A trailer's jack stands upright in use and is swung level for the road. It turns on a central stud, and a spring clamps its steel disc to a steel bracket with 3.7 kN. This part lies between the two.

- The disc is 140 mm in diameter; the bracket is 140 mm square and flat.
- Holes for a lock pin reach 58 mm from the stud's axis and must stay free.
- Gap between the faces: 3 mm at most.
- With 5 kN on the jack, whose axis lies 35 mm from the bracket, the joint must not tip open.
- The unpinned jack turns itself with 13 N m. It must stay where it is let go, yet swing by hand.
- Greased; outdoors, in rain and dust.
- 96 a year.

The clamp force is given, so the radius at which it acts decides everything. A ring at the very rim, 140 mm outside and 120 mm inside, has a mean radius of 65 mm. It resists 3.7 kN × 65 mm = 240 N m before it tips open, against 5 kN × 35 mm = 175 N m. The inside clears the lock-pin holes by 2 mm.

At an assumed friction of 0.15 the same radius holds 36 N m, nearly three times the jack's own 13, and a hand on the long jack can still overcome it. Both figures should be tried on the first set.

The pressure is 3.7 kN / 4,080 mm² = 0.9 MPa, which is light for phenolic laminate. It doesn't rust or seize between the two steel faces. Rings are routed from 2 mm sheet, since a laser chars the resin and gives off toxic fumes, and glued to the disc, so only the bracket side slides.

The model, in CadQuery:

```python
"""Friction washer."""

import cadquery as cq

SWIVEL_R = 70
D = 2 * SWIVEL_R
BORE = 120
LENGTH = 2

result = cq.Workplane("XY").circle(D / 2).circle(BORE / 2).extrude(LENGTH)
```
